Top cover of a firefighting robot's hull, one a year. Datum in mm: x from the middle, y rearward, on the cover's underside.

- Rests on foam over side rails centred at x ±198.5, with M4 screws at y -285, -155 and -25, and over a cross rail from y -313 to -293. Hull width 420.
- In front, a plate falls away from y -313 at 13°. Behind, a lid falls away from y 10 at 39° and seals on this cover between rails 377 apart.
- Two 20 mm square legs pass at x 31.5 and 142.5, y -13.
- A cylinder 36 across passes at x 87. It swings between y -158 and -80. While the cover is lowered over it, it reaches y -181.
- A welded ring of 6 mm rod, 40 wide inside and 48 between end centres, lies flush with the top at (64.5, -44), turned 55°.
- A small spray post is welded on at (-179, -132). Its 13 mm neck passes through and is steadied from a rail below.
- Glued on top, a fabric boot closes the cylinder's opening and a slit rubber flap covers the rod ring. The flap's slits, 1 mm wide, let some spray through, which drains from the hull's floor. Round each leg a 25 mm square upright squeezes foam on the cover.
- Constant spray; a leaning hand, and up to 60 N sideways on the rod ring from a hose.

The legs carry the heavy machinery above, so this is little more than a lid: 1 mm DC01, laser cut and folded.

Water decides its ends. In front the sheet runs 10 mm past the rail and over the sloping plate, with a hem that stiffens the edge and leaves nothing sharp. At the rear a tongue 374 mm wide and 18 mm long bends down by 39°, and 14 mm of it lie under the lid. It lies flush with the rails there, so the lid's seal meets one even plane. But the slit at each side of the tongue, 1.5 mm wide, starts 7 mm ahead of that seal, and left open it would let spray into the hull. So both slits are filled with silicone, flush with tongue and rails, once the cover is screwed down. It cures before the lid goes on, or the lid's foam would stick to it, and a knife has to cut it before the cover can come off again.

The openings follow what passes through. The legs get 22 mm square holes. The cylinder gets a slot 44 mm wide from y -190 to -78: the rear end clears its swing, and the front end lets the cover come down over the leaning cylinder. The slot for the rod ring is 50.5 mm wide, so its lower edge rests on the round of the rod and leaves a groove for the weld. The pipe neck has a 13.3 mm hole.

The part in build123d (millimetres):

```python
"""Deck."""

import math
from build123d import *

def sin(a): return math.sin(math.radians(a))


def cos(a): return math.cos(math.radians(a))


def tan(a): return math.tan(math.radians(a))


SIDES = (-1, 1)  # right, left
GASKET_GAP = 1
CLEAR = {3: 3.4, 4: 4.5, 6: 6.6, 8: 9, 10: 11, 14: 15.5, 16: 17}  # clearance holes by thread
HULL_HALF = 210
WALL_T = 1.5
COVER_T = 1
BEND_R = 1.5
INNER = HULL_HALF - WALL_T
TUBE = 20
BIG_TUBE = 25
THICK_WALL = 2
RAIL_X, BAY = INNER - TUBE / 2, INNER - TUBE
DECK_Z, DECK_FRONT, DECK_REAR, DECK_LIP = 400, -313, 10, 10
DECK_UNDER, DECK_LAP = DECK_Z - COVER_T, 18  # the deck laps under the rear lid
ROOF = DECK_UNDER - GASKET_GAP
REAR_SLOPE = 39
DECK_SCREWS = (-285, -155, -25)
NOZZLE_X = 87
PIVOT_Y = -12.5
UPRIGHT_HALF = 55.5
LEG_HOLE = 22
CYLINDER_WAY = (-190, -78, 44)
HOSE_WAY_AT, HOSE_WAY_TURN, HOSE_WAY_SPAN, HOSE_WAY_WIDTH, GUIDE_D = (64.5, -44), 55, 48, 40, 6  # the hose swings along this slot, which a ring of rod lines and its swivel nut passes
GUIDE_R = (HOSE_WAY_WIDTH + GUIDE_D) / 2
SPRINKLER_AT = (-179, -132)
POST_TAIL = (13, 30, 50)
HOSE_WAY = Pos(*HOSE_WAY_AT) * Rot(0, 0, HOSE_WAY_TURN)
LEG_Y = PIVOT_Y - (BIG_TUBE - TUBE) / 2 + THICK_WALL  # each leg lies against its upright's front wall
UPRIGHT_X = [NOZZLE_X + s * UPRIGHT_HALF for s in SIDES]


def folded(points, thickness, plane, radius=BEND_R):
    """The section of a bent sheet: points run along one face, and the metal lies to their left."""
    line = [Vector(*p) for p in points]
    left = [(q - p).normalized().rotate(Axis.Z, 90) for p, q in zip(line, line[1:])]
    pairs = list(zip(left[:1] + left, left + left[-1:]))
    other = [p + (a + b) * (thickness / (1 + a.dot(b))) for p, (a, b) in zip(line, pairs)]
    radius = max(radius, thickness)
    with BuildSketch(plane) as sketch:
        with BuildLine():
            Polyline(*line, *other[::-1], close=True)
        make_face()
        for p, q, (a, b) in list(zip(line, other, pairs))[1:-1]:
            outside, inside = (p, q) if a.cross(b).Z > 0 else (q, p)
            fillet(sketch.vertices().sort_by_distance(outside)[0], radius + thickness)
            fillet(sketch.vertices().sort_by_distance(inside)[0], radius)
    return sketch.sketch


hem, front = COVER_T / 2, DECK_FRONT - DECK_LIP
knee, root_y = DECK_REAR - (DECK_Z - ROOF) / tan(REAR_SLOPE), DECK_REAR - 6  # the lap lies flush with the rear rails
start, end, width = CYLINDER_WAY
with BuildPart() as deck:
    with BuildSketch(Plane.YZ):
        with Locations((front + hem + COVER_T, -hem)):
            Circle(hem + COVER_T)
            Rectangle(DECK_REAR - front - hem - COVER_T, 2 * (hem + COVER_T), align=(Align.MIN, Align.CENTER))
            Circle(hem, mode=Mode.SUBTRACT)
            Rectangle(DECK_REAR - front, 2 * hem, align=(Align.MIN, Align.CENTER), mode=Mode.SUBTRACT)
        with Locations((DECK_FRONT - 1, 0)):
            Rectangle(DECK_REAR - front, 10, align=(Align.MIN, Align.MAX), mode=Mode.SUBTRACT)
    extrude(amount=HULL_HALF, both=True)
    with Locations((0, root_y, 0)):
        Box(2 * BAY, DECK_LAP, COVER_T, align=(Align.CENTER, Align.MIN, Align.MIN), mode=Mode.SUBTRACT)
    extrude(folded([(knee + DECK_LAP * cos(REAR_SLOPE), COVER_T - DECK_LAP * sin(REAR_SLOPE)), (knee, COVER_T), (root_y, COVER_T)], COVER_T, Plane.YZ), amount=BAY - 1.5, both=True)  # silicone fills the slit at each side once the deck is screwed down
    with BuildSketch():
        with Locations(*[(s * RAIL_X, y) for s in SIDES for y in DECK_SCREWS]):
            Circle(CLEAR[4] / 2)
        with Locations(*[(x, LEG_Y) for x in UPRIGHT_X]):
            RectangleRounded(LEG_HOLE, LEG_HOLE, 2)
        with Locations((NOZZLE_X, (start + end) / 2)):
            SlotOverall(end - start, width, rotation=90)
        with Locations(HOSE_WAY):  # its lower edge lies on the hose guide
            SlotCenterToCenter(HOSE_WAY_SPAN, 2 * (GUIDE_R + math.sqrt(COVER_T * (GUIDE_D - COVER_T))))
        with Locations(SPRINKLER_AT):
            Circle(POST_TAIL[0] / 2 + 0.15)
    extrude(amount=COVER_T, mode=Mode.SUBTRACT)

result = deck.part
```
